One long wall of a battery box, through which all its leads leave; 4 are made a year.

The wall closes a U of 0.8 mm mild steel and is welded to its edges. The U is 300 mm long and 185 mm high outside, and its two lower corners have a 1.6 mm outer radius. Heights count from its underside.

Eight power leads of 7 mm and two control leads of 3.5 mm must get out, protected from the sheet's edge. We stock rubber grommets for a 26 mm hole, with a 20 mm bore and an outer flange of 36 mm. Use no more than three, spread along the wall.

Inside, the battery packs reach up to 134 mm, and the leads must pass above them. Outside, the lid's rim hangs down to 166 mm and must not touch a grommet. The wall is handled before welding, so its edges must not cut. It is painted afterwards. The box is used in a dry hall.

The U fixes the outline: 300 x 185 mm, with 1.6 mm radii at the lower corners. I take 0.8 mm DC01, so the seam joins equal sheets of the same steel.

Three 26 mm holes take the grommets, one in the middle and one 95 mm to each side. Four power leads go through the middle one. Bundled in a square they measure 7 × (1 + √2) = 16.9 mm across, within the 20 mm bore. Each outer grommet takes two power leads, and one of them the control leads as well.

The height has a narrow window. At 146 mm the bore's lower edge is at 136 mm, just over the packs, and the flange's upper edge is at 164 mm, 2 mm below the lid's rim.

The panel is laser cut and stays flat. Its outer edges are broken by 0.2 mm with an abrasive brush, because a sheet this thin and wide is too limp to tumble. That is done before welding and painting. The edges of the three holes are broken by 0.2 mm on both faces too, with the same brush: a finger fits into these holes, and sharp edges would cut it. Between the two bevels, 0.4 mm of the sheet keeps the full 26 mm bore for the grommet.

The model, in build123d:

```python
"""Lead side, drawn lying flat: y runs up from the U's underside.
GROMMET_Z counts from the underside of a plate below the U, which is CLEAR_T thick."""

from build123d import *

CLEAR_T = 5
BOX_L = 300
BOX_H = 185
BOX_T = 0.8
BOX_EDGE = 0.2  # the wall's outer edges and those of the holes are broken by this
GROMMET_XS = (-95, 0, 95)
GROMMET_Z = 151
GROMMET_HOLE = 26


def side_blank():
    with BuildPart() as part:
        with BuildSketch() as sketch:
            Rectangle(BOX_L, BOX_H, align=(Align.CENTER, Align.MIN))
            fillet(sketch.vertices().group_by(Axis.Y)[0], 2 * BOX_T)
        extrude(amount=BOX_T)
        chamfer(part.faces().filter_by(Plane.XY).edges(), BOX_EDGE)
    return part.part


blank = side_blank()
with BuildPart() as part:
    add(blank)
    with Locations([(x, GROMMET_Z - CLEAR_T) for x in GROMMET_XS]):
        Hole(GROMMET_HOLE / 2)
    chamfer(part.edges().filter_by(GeomType.CIRCLE).group_by(SortBy.RADIUS)[-1], BOX_EDGE)  # the holes, not the corners

result = part.part
```
